Between a servo motor and the bearing housing of a linear axis, 1,500 brackets a year must hold the two in line and also carry one end of a light roof. Take y from the motor's face, z from the machine bed and x from the centre; the shaft lies at z 36. The motor weighs 1.4 kg, gives up to 3.8 N m, and has a flange 60 mm square, a pilot 50 mm in diameter and 3 mm long and, in the flange's corners, four M5 screws on a 70 mm circle. The housing's face stands at y 8, with a 50 mm spigot 3 mm long and M4 threads at x ±29, z 29 and 43. The roof rests at z 69.5 on two M4 screws at x ±25, y 20. Below, the bracket stands in a recess 68.6 mm wide with its floor at z 4. The place is dry and indoors.

Motor and housing have to share one axis, so both spigots enter the same 50 mm bore. Each takes 3 mm of its 8 mm length, which leaves 2 mm between them. The motor's face and the bore are cut together, so they are square to each other.

The roof's supports stand at right angles to the plate, so I start from an extruded 6061 angle. The plate is 68 mm wide, 8 mm thick and starts at z 4.3, free of its recess all round. Two ears, 12 mm wide and 6 mm thick, run 26 mm back from the motor's face with their tops at z 69.5, and take the roof's M4 screws.

The M4 screws into the housing lie partly under the motor's flange. Their counterbores are 4.2 mm deep, so the 4 mm heads stay below the face. The motor's M5 threads use the plate's full thickness.

CAD program (OpenSCAD, mm):

```openscad
// Motor adapter.

$fn = 96;

axis_z = 36;
lead_in = 0.3;
cover_rib_z = 69.5;
cover_screw_x = 25;
cover_screw_y = 20;
motor_circle = 70;
pilot_d = 50;
motor_holes = [for (a = [45, 135, 225, 315]) motor_circle / 2 * [cos(a), sin(a)]];
adapter_thick = 8;
adapter_half = 34;
adapter_z0 = 4.3;
ear_length = 26;
ear_thick = 6;
ear_x = 19;
ear_half = 31;
ear_chamfer = 1;
adapter_screws = [for (x = [1, -1], z = [1, -1]) [x * 29, z * 7]];
adapter_bore_depth = 4.2;
m4_clearance_d = 4.5;
m4_head_d = 7.5;
eps = 0.01;

// A hole down from the origin.
module hole(d, depth) {
    translate([0, 0, -depth])
        cylinder(d = d, h = depth + eps);
}

// A hole down through a plate whose top is at the origin.
module through_hole(d, thick) {
    hole(d, thick + eps);
}

// The chamfer at the upper mouth of a hole.
module mouth(d) {
    translate([0, 0, -lead_in])
        cylinder(r1 = d / 2, r2 = d / 2 + lead_in + eps, h = lead_in + eps);
}

module ear() {
    translate([0, 0, cover_rib_z - ear_thick])
        linear_extrude(ear_thick)
            polygon([
                [ear_x, 0],
                [ear_half, 0],
                [ear_half, ear_length - ear_chamfer],
                [ear_half - ear_chamfer, ear_length],
                [ear_x + ear_chamfer, ear_length],
                [ear_x, ear_length - ear_chamfer]
            ]);
}

module adapter() {
    difference() {
        union() {
            translate([-adapter_half, 0, adapter_z0])
                cube([2 * adapter_half, adapter_thick, cover_rib_z - adapter_z0]);
            // carry the cover
            ear();
            mirror([1, 0, 0]) ear();
        }

        for (side = [1, -1])
            translate([side * cover_screw_x, cover_screw_y, cover_rib_z])
                through_hole(4, ear_thick);

        // z points to the motor here, so the holes run away from it
        translate([0, 0, axis_z]) rotate([90, 0, 0]) {
            // servo 60 input; the housing's spigot enters the same bore
            through_hole(pilot_d, adapter_thick);
            mouth(pilot_d);
            translate([0, 0, -adapter_thick]) mirror([0, 0, 1]) mouth(pilot_d);

            for (p = motor_holes)
                translate(p) through_hole(5, adapter_thick);

            for (p = adapter_screws)
                translate(p) {
                    through_hole(m4_clearance_d, adapter_thick);
                    hole(m4_head_d, adapter_bore_depth);
                }
        }
    }
}

adapter();
```
